The casing of a round electric furnace needs a base that joins its two upright steel walls, so that they can be lifted into the cabinet as one. The inner wall is 525 mm in outside diameter and holds a fibre lining of 520 mm that stands on the base; the outer wall is 570 mm outside and 566 mm inside. Below lies a flat steel tray with eighteen air slots, 58 x 16 mm, set along a 273 mm radius every 15° except at 60, 90, 120, 240, 270 and 300°, and M8 screws come up through it to pillars at 60, 120, 240 and 300° on that radius; about 170 m³/h of cooling air passes, and 20 are needed a year.

The tray carries the weight over the whole area, so this base only has to hold two walls round and concentric. A flat disc of 3 mm stainless steel does that. It is laser-cut and needs no bending.

I make it 580 mm in diameter. That leaves a 5 mm ledge outside the outer wall, where a fillet weld can be laid from above. Stainless steel needs no coating, which welding would burn off.

The disc repeats the tray's eighteen slots, since any offset would throttle the air. They offer about 157 cm², so 170 m³/h passes at 0.047 / 0.0157 = 3 m/s. Every slot lies between the two walls, and about 14 mm of metal remains between neighbours, which ties the rim to the middle. Four 9 mm holes pass the pillars' M8 screws.

The model, in OpenSCAD:

```openscad
// Casing floor.

$fn = 96;

CASING_FLOOR_D = 580;
CASING_FLOOR_T = 3;
AIR_R = 273;
AIR_SLOT = [58, 16];
AIR_ANGLES = [for (a = [0:15:345]) if (a % 180 != 60 && a % 180 != 90 && a % 180 != 120) a];
PILLAR_ANGLES = [60, 120, 240, 300];
CLEAR_M8 = 9;

module slot(size) {
    hull()
        for (y = [-1, 1])
            translate([0, y * (size[0] - size[1]) / 2])
                circle(d = size[1]);
}

// The cooling air's way into the gap between shell and jacket, and the pillars' screw holes.
module air_slots() {
    for (a = AIR_ANGLES)
        rotate(a) translate([AIR_R, 0]) slot(AIR_SLOT);
    for (a = PILLAR_ANGLES)
        rotate(a) translate([AIR_R, 0]) circle(d = CLEAR_M8);
}

linear_extrude(CASING_FLOOR_T)
    difference() {
        circle(d = CASING_FLOOR_D, $fn = 360);
        air_slots();
    }
```
